300,000 a year are needed of the left case half of an 18 mm wide contactor, never reopened, that hangs 1.5 N on a 35 mm rail in damp boards. With x forward from the case's back, y up from the rail's middle and z left from the seam, it locates the rail's 1 mm lips behind x 4.5, the right half, a 1.2 mm barrier on the seam, a 7.8 mm thick core against foam at x 60.5, two 3.6 mm springs at y ±19.3 pushing on x 34 with 2.2 N each, a flag's pivot at x 49.5, y 18.5, a latch below the rail, a coil bobbin from x 29.8 to 55, two coil terminals at y ±26.1 whose 1.2 mm strips have their front at x 39.1, and a cover from x 64.1. It also guides a 42.2 mm high carrier that slides 2.4 mm along x. A screwdriver, but no finger, must reach 5.6 mm screw heads at y ±34.3, z ±4.4 behind x 29.5 and at y ±26.1, z 0 behind x 48.5, and wires up to 6 mm² enter from above and below.

So many parts need a seat that I mould the half in one piece, with its ribs along the pull. PA6 V0 insulates and resists fire round the live parts. The side wall is mostly 1 mm thick.

A hook 2.2 mm thick at its root carries the 1.5 N, so no metal foot is needed. Its 1.1 mm slot takes the 1 mm lip.

Six rivets close the case for good. Their sleeves reach 6.5 mm past the seam, where they locate the barrier and the right half and insulate the rivets.

The wall in front of the four outer screws runs across both halves. One slide then forms all four holes, and no seam passes between them. At 5 mm the holes are smaller than the heads, so the screws can't fall out.

The spring cups reach 3.6 mm past the seam. Each spring reaches only 1.8 mm past it, so it bears wholly on this half. A post carries the flag.

The model, in build123d:

```python
"""Left shell."""

from functools import cache
from build123d import *

CUT = Mode.SUBTRACT
DRAFT = 0.5
PLAY = 0.2  # running clearance of moulded pieces
SNUG = 0.1  # round what only lies in the case
HALF, TOP, DEPTH = 9, 40.5, 65.5
NOSE, SHOULDER = 22.5, 48.5  # DIN 43880 cover window: nose 45 high, 44 in front of the rail
NOSE_R, BOW, EDGE_R = 2, 0.5, 0.3
STEP, TERRACE = 31, 29.5  # top of the coil step, face of the power screws
BEVEL_X, BEVEL_Y = 1.5, 2
WALL, RIB, INNER, ROOF, SKIN = 1.2, 1, 8, 39, 0.9
PANEL_X, PANEL_W, PANEL_H, PANEL_R, PANEL_DEEP = 43.3, 23.5, 24.7, 2.5, 0.25
SEAM_W, SEAM_DEEP = 0.2, 0.3
FLOOR, RECESS, RAIL_SLOT = 4.5, 17.75, 1.1
HOOK_X, HOOK_TIP, HOOK_Y, HOOK_ROOT = 1.5, 1, 15.2, 29
HUMP_X, HUMP_Y = 0.7, 5
LIP_X, LIP_Y, NICK_X, NICK_Y = 2, -20, 3, -21.3
BACK = FLOOR + WALL
FRONT_RIVETS = [(62.4, 19.7), (62.4, -19.7)]
POLE_RIVET, LATCH_RIVET, HOOK_RIVET = (22.5, 27.5), (10.7, -26.4), (3.2, 25.5)
BARRIER_RIVETS = [POLE_RIVET, (POLE_RIVET[0], -POLE_RIVET[1]), LATCH_RIVET]
REAR_RIVETS = BARRIER_RIVETS + [HOOK_RIVET]
RIVETS = FRONT_RIVETS + REAR_RIVETS
SEAT_D = 4.2
SEAT_Z = 7.7
RIVET_D = 2
BOSS_D, SEAT_BOSS_D, SEAT_BOSS_Z, SLEEVE_D, SLEEVE_L = 5.2, 6.2, 6.9, 3.7, 6.5
FRONT_SLEEVE_X = FRONT_RIVETS[0][0] - SLEEVE_D / 2
COVER_X = 64.1
CATCH_X = 57
CATCH_Y = 17.8
POLE_Y, POLE_Z, COIL_Y, ACCESS_D = 34.3, 4.4, 26.1, 5
POWER = dict(d=4, pitch=0.7, length=7.5, tip=17.2, strip=1, window=5, long=6, opening=4.2, wall=(ROOF, TOP))
COIL = dict(d=3, pitch=0.5, length=6, tip=39.1, strip=0.8, window=4.2, long=4.6, opening=2.8, wall=(STEP - WALL, STEP))
THROAT = 0.5
FLARE_X = 0.5
FLARE_Z = 0.2
STRIP_NECK = 2.6
STROKE = 2.4
BAR_T = 1.2
BARRIER_T = 1.2
BARRIER_X = BACK + PLAY
BARRIER_TOP = 39.8
STACK = 7.8
OUTER_LEG = 10.4
CORE_Y = 16
YOKE = 5.5
CORE_X = 60.5
ARMATURE_X = 21.5
BOBBIN_L = 25.2
FLANGE_T = 1
BOBBIN_X, FLANGE_Y = CORE_X - YOKE - BOBBIN_L, OUTER_LEG - PLAY
PAD_T, PAD_L, PAD_SQUEEZE, PAD_RIB, PAD_RAMP = 3, 10, 1, 1.6, 1.5
PLATE_X = ARMATURE_X - WALL
BUFFER_X = HUMP_X + WALL
BUFFER_SINK = 0.6
ARM_Z = (-5.7, -6.6)
PIVOT = (49.5, 18.5)
POST_D = 3
PIVOT_D = 1.8
FLAG_Z = -6.8
FLAG_T = 1
LATCH_W = 11.5
LATCH_X = (1.1, FLOOR - PLAY)
LATCH_STOP = -22.5
LUG_Y = -34
RETURN_Y, RETURN_SEAT, CUP_L = 19.3, 34, 3.6  # place of the return springs, and how far their cups pass the seam
RETURN_SPRING = dict(wire=0.35, outer=3.6, active_coils=19, free_length=21.1, fitted_length=RETURN_SEAT - ARMATURE_X)
LATCH_SPRING = dict(wire=0.4, outer=3, active_coils=10, free_length=13, fitted_length=10)
LATCH_SPRING_Z = INNER - PLAY - LATCH_SPRING["outer"] / 2


def rectangle(x0, x1, y0, y1):
    return [(x0, y0), (x1, y0), (x1, y1), (x0, y1)]


def flipped(points):
    """The same corners below the rail's middle."""
    return [(x, -y) for x, y in reversed(points)]


def draw(sketch, z0, z1, mode=Mode.ADD, draft=DRAFT):
    """Extrudes a sketch from z0 to z1, narrowing by the draft."""
    root = Plane(origin=(0, 0, z0), z_dir=(0, 0, z1 - z0))
    solids = [Solid.extrude(face.moved(Pos(Z=z0)), (0, 0, z1 - z0)) for face in sketch.faces()]
    if draft:
        solids = [solid.draft(solid.faces().filter_by(Axis.Z, reverse=True), root, draft) for solid in solids]
    add(solids, mode=mode)


def prism(points, z0, z1, mode=Mode.ADD, draft=DRAFT):
    with BuildSketch() as outline:
        Polygon(*points, align=None)
    draw(outline.sketch, z0, z1, mode, draft)


def block(x0, x1, y0, y1, z0, z1, mode=Mode.ADD, draft=DRAFT):
    prism(rectangle(x0, x1, y0, y1), z0, z1, mode, draft)


def pair(x0, x1, y0, y1, z0, z1, mode=Mode.ADD, draft=DRAFT):
    """A block above the rail's middle and its twin below."""
    for end in (1, -1):
        block(x0, x1, end * y0, end * y1, z0, z1, mode, draft)


def posts(places, d, z0, z1, mode=Mode.ADD, draft=DRAFT):
    with BuildSketch() as circles:
        with Locations(*places):
            Circle(d / 2)
    draw(circles.sketch, z0, z1, mode, draft)


def both_ends(points):
    return [points, flipped(points)]


def rebate(outlines, depth, draft=0, play=SNUG):
    """Cuts room for another piece, from the seam."""
    with BuildSketch() as room:
        for outline in outlines:
            Polygon(*outline, align=None)
        offset(amount=play, kind=Kind.INTERSECTION)
    draw(room.sketch, 0, depth, CUT, draft)


def along_y(points, y0, y1, mode=Mode.ADD):
    """Extrudes an outline of (X, Z) from y0 to y1."""
    with BuildSketch(Plane.XZ.offset(-y0)) as outline:
        Polygon(*points, align=None)
    add(Solid.extrude(outline.sketch.face(), (0, y1 - y0, 0)), mode=mode)


def screw_holes():
    with BuildSketch() as holes:
        with GridLocations(2 * POLE_Y, 2 * POLE_Z, 2, 2):
            Circle(ACCESS_D / 2)
    return holes.sketch


def wire_room(size):
    """Depths between which a wire enters the open cage."""
    return size["tip"] - BAR_T - size["opening"], size["tip"] - BAR_T


def funnel(size, end, z):
    """A wire entry: its throat is as wide as the cage's window, and its mouth takes the insulation."""
    (floor, bar), (inside, outside) = wire_room(size), size["wall"]
    with BuildPart() as entry:
        for y, flare in ((inside - SNUG, 0), (outside, 1)):
            with BuildSketch(Plane.XZ.offset(-end * y)):
                with Locations(((floor - THROAT + bar - SNUG) / 2, z)):
                    Rectangle(size["opening"] + THROAT - SNUG + 2 * flare * FLARE_X, size["window"] + PLAY + 2 * flare * FLARE_Z)
        loft()
    return entry.part


def side_view():
    """Outline of the case with its cover."""
    upper = [(0, HOOK_ROOT), (0, TOP), (TERRACE - BEVEL_X, TOP), (TERRACE, TOP - BEVEL_Y), (TERRACE, STEP),
             (SHOULDER, STEP), (SHOULDER, NOSE), (DEPTH - BOW, NOSE)]
    foot = [(0, LIP_Y), (NICK_X, LIP_Y), (NICK_X, -RECESS), (FLOOR, -RECESS), (FLOOR, -HUMP_Y), (HUMP_X, -HUMP_Y),
            (HUMP_X, HUMP_Y), (FLOOR, HUMP_Y), (FLOOR, RECESS), (FLOOR - RAIL_SLOT, RECESS),
            (HOOK_X + HOOK_TIP, HOOK_Y), (HOOK_X, HOOK_Y)]
    with BuildSketch() as view:
        with BuildLine():
            Polyline(*flipped(upper[1:]), *foot, *upper)
            ThreePointArc((DEPTH - BOW, NOSE), (DEPTH, 0), (DEPTH - BOW, -NOSE))
        make_face()
        fillet(view.vertices().group_by(Axis.X)[-1], NOSE_R)
        fillet(view.vertices().sort_by_distance((0, LIP_Y))[0], LIP_X - 0.5)
    return view.sketch


@cache
def shell_outside():
    """The left half of the case, still solid."""
    with BuildSketch() as view:
        add(side_view())
        Polygon(*rectangle(COVER_X, DEPTH + 1, -TOP, TOP), align=None, mode=CUT)
    with BuildPart() as outside:
        draw(view.sketch, 0, HALF)
        fillet(outside.faces().sort_by(Axis.Z)[-1].edges().filter_by(lambda e: FLOOR < e.center().X < COVER_X - NOSE_R), EDGE_R)
        posts(RIVETS, SEAT_D, SEAT_Z, HALF, CUT, 0)
    return outside.part


def side_panel():
    with BuildSketch() as panel:
        with Locations((PANEL_X, 0)):
            RectangleRounded(PANEL_W, PANEL_H, PANEL_R)
    return panel.sketch


def barrier_outline():
    """From the back wall to the terrace and into both end walls; the carrier stands in its cut-out."""
    edge, front, ledge = PLATE_X - BUFFER_SINK, TERRACE - SKIN - SNUG, NOSE - WALL + PLAY
    corner = terrace_wall()[0][0] - PLAY
    upper = [(edge, ledge), (front, ledge), (front, ROOF - RIB), (corner, ROOF - SNUG), (corner, BARRIER_TOP), (BARRIER_X, BARRIER_TOP)]
    return upper + flipped(upper)


def terrace_wall():
    """Section of the skin in front of the power screws, which the left shell carries across both poles; its foot keys behind the step."""
    back = TERRACE - BEVEL_X - WALL / 2
    return [(back, TOP), (back, ROOF), (TERRACE - SKIN, ROOF - RIB + PLAY), (TERRACE - SKIN, STEP - WALL),
            (TERRACE, STEP - WALL), (TERRACE, TOP - BEVEL_Y), (TERRACE - BEVEL_X, TOP)]


@cache
def half_shell():
    """What both shells have alike, as the left one."""
    loft, ledge = STEP - WALL, NOSE - WALL
    room = [*terrace_wall()[1:4], (SHOULDER - WALL, loft), (SHOULDER - WALL, ledge),
            (FRONT_RIVETS[0][0], ledge), (FRONT_RIVETS[0][0], CATCH_Y), (DEPTH, CATCH_Y)]
    rear = [(BACK, -ROOF), (BACK, WALL - HUMP_Y), (BUFFER_X, WALL - HUMP_Y), (BUFFER_X, HUMP_Y - WALL), (BACK, HUMP_Y - WALL),
            (BACK, RECESS + WALL), (2 * WALL, RECESS + WALL), (WALL, HOOK_ROOT), (WALL, ROOF)]
    wire, strip = wire_room(COIL)
    floor, guide, cheek = wire - COIL["strip"], COIL["long"] / 2 + PLAY, COIL["window"] / 2 + COIL["strip"] + PLAY
    pad = CORE_X + PAD_T - PAD_SQUEEZE
    into = WALL / 2
    with BuildPart() as shell:
        add(shell_outside())
        prism(room + flipped(room) + rear, 0, INNER, CUT)

        # Wall that guides the carrier; pockets of the coil terminals
        pair(POWER["tip"] + WALL + 2 * PLAY, SHOULDER - into, ledge, NOSE, INNER, 0)
        pair(floor - WALL, floor, ledge + into, COIL_Y + 2 * RIB, INNER, 0)
        pair(strip - WALL, strip, COIL_Y + guide, loft + into, INNER, (COIL["window"] + PLAY) / 2)
        for way, wall in ((-1, ledge + into), (1, loft + into)):
            pair(floor - into, SHOULDER - into, COIL_Y + way * RIB / 2, COIL_Y + way * 1.5 * RIB, INNER, cheek)
            pair(COIL["tip"] + PLAY, COIL["tip"] + PLAY + RIB, COIL_Y + way * guide, wall, INNER, 0)

        # Saddles of the return springs; seats of the bobbin, the core and its pad; catches for the cover
        pair(ARMATURE_X + 2 * STROKE, RETURN_SEAT - WALL, RETURN_Y - RIB / 2, RETURN_Y + RIB / 2, INNER, RETURN_SPRING["outer"] / 2 + PLAY)
        block(BOBBIN_X - WALL, BOBBIN_X, -OUTER_LEG - RIB, OUTER_LEG + RIB, INNER, -FLAG_Z)
        pair(BOBBIN_X - WALL, BOBBIN_X + 2 * FLANGE_T, FLANGE_Y + SNUG, OUTER_LEG + RIB, INNER, -FLAG_Z)
        block(CORE_X - YOKE / 2 - RIB, CORE_X - YOKE / 2, -STACK / 2, STACK / 2, INNER, STACK / 2 + PLAY)
        block(pad, pad + PAD_RIB, -PAD_L / 2 - RIB, PAD_L / 2 + RIB, INNER, 0)
        along_y([(pad, 0), (pad + PAD_SQUEEZE, 0), (pad, PAD_RAMP)], -PAD_L, PAD_L, CUT)
        pair(CORE_X + PLAY, pad + PAD_RIB, PAD_L / 2 + PLAY, PAD_L / 2 + PLAY + RIB, INNER, 0)
        pair(CATCH_X, FRONT_RIVETS[0][0] + into, CATCH_Y, CATCH_Y + WALL, INNER, 0)

        # Rivet bosses, flat where the snap arms pass
        posts(RIVETS, BOSS_D, INNER, 0)
        pair(CATCH_X, DEPTH, CORE_Y, CATCH_Y, INNER, 0, CUT, -DRAFT)
        posts(RIVETS, SEAT_BOSS_D, INNER, SEAT_BOSS_Z)
        add(shell_outside(), mode=Mode.INTERSECT)
        posts(RIVETS, RIVET_D + SNUG, SEAT_Z, 0, CUT, -DRAFT)

        # Room for the barrier and the coil strips
        rebate([barrier_outline()], BARRIER_T / 2)
        pair(strip - SNUG, COIL["tip"] + SNUG, ledge - SNUG, NOSE + SNUG, 0, STRIP_NECK / 2 + SNUG, CUT, 0)

        # Channel of the latch
        block(LATCH_X[0] - SNUG, FLOOR, -ROOF - SNUG / 2, LATCH_STOP + SNUG / 2, 0, INNER, CUT)
        block(LATCH_X[0] - SNUG, FLOOR, -TOP - 1, -RECESS + 1, 0, LATCH_W / 2 + PLAY, CUT)
        block(LIP_X, NICK_X, NICK_Y, LIP_Y + RIB, HALF, 0, CUT)

        # Wire entries
        add([funnel(size, end, z) for size, z in ((POWER, POLE_Z), (COIL, 0)) for end in (1, -1)], mode=CUT)

        # Coil screw holes, and the seam that passes them
        with BuildSketch(Plane.YZ.offset(SHOULDER)):
            with Locations((COIL_Y, 0), (-COIL_Y, 0)):
                Circle(ACCESS_D / 2)
        extrude(amount=-WALL - PLAY, mode=CUT)
        pair(SHOULDER - SEAM_DEEP, SHOULDER + 1, NOSE + SNUG, STEP + 1, 0, SEAM_W / 2, CUT, 0)
    return shell.part


def front_sleeve():
    return rectangle(FRONT_SLEEVE_X, COVER_X, CATCH_Y, NOSE - WALL)


def cup_wall():
    """The stretch of wall between a return spring and a coil terminal, which the left shell carries across the seam."""
    return rectangle(TERRACE + RIB, RETURN_SEAT + 2 * WALL, NOSE - WALL, NOSE)


shield = CORE_Y + SNUG
with BuildPart() as shell:
    add(half_shell())
    for outline in both_ends(terrace_wall()):
        prism(outline, 0, -HALF)
    with BuildSketch(Plane.YZ.offset(TERRACE)):
        add(screw_holes())
    extrude(amount=-SKIN - SNUG, mode=CUT)
    draw(side_panel(), HALF, HALF - PANEL_DEEP, CUT, 0)

    # Sleeves that locate the barrier and the right shell and insulate all six rivets
    posts(REAR_RIVETS, SLEEVE_D, BARRIER_T / 2, -SLEEVE_L)
    for outline in both_ends(front_sleeve()):
        prism(outline, 0, -SLEEVE_L)
    posts(RIVETS, RIVET_D + SNUG, SEAT_Z, -SLEEVE_L, CUT, -DRAFT)

    # Cups of the return springs, whose inner walls run on between the coil tags and the core
    pair(RETURN_SEAT - 2 * RIB, COIL["tip"] + 4 * RIB, shield, shield + RIB, INNER, ARM_Z[0])
    pair(RETURN_SEAT, RETURN_SEAT + WALL, shield + RIB / 2, NOSE - WALL / 2, INNER, -CUP_L)
    for outline in both_ends(cup_wall()):
        prism(outline, 0, -CUP_L)

    # Ribs beside the core, the flag's post, and the seat of the latch spring
    pair(PIVOT[0] - RIB / 2, PIVOT[0] + RIB / 2, shield, NOSE - WALL / 2, INNER, 0)
    posts([PIVOT], POST_D, INNER, FLAG_Z + SNUG)
    posts([PIVOT], PIVOT_D, FLAG_Z + SNUG, FLAG_Z + SNUG - FLAG_T, draft=0)
    block(LATCH_X[0] - RIB / 2, FLOOR + RIB / 2, LUG_Y - WALL, LUG_Y, INNER, LATCH_SPRING_Z - LATCH_SPRING["outer"] / 2)

result = shell.part
```
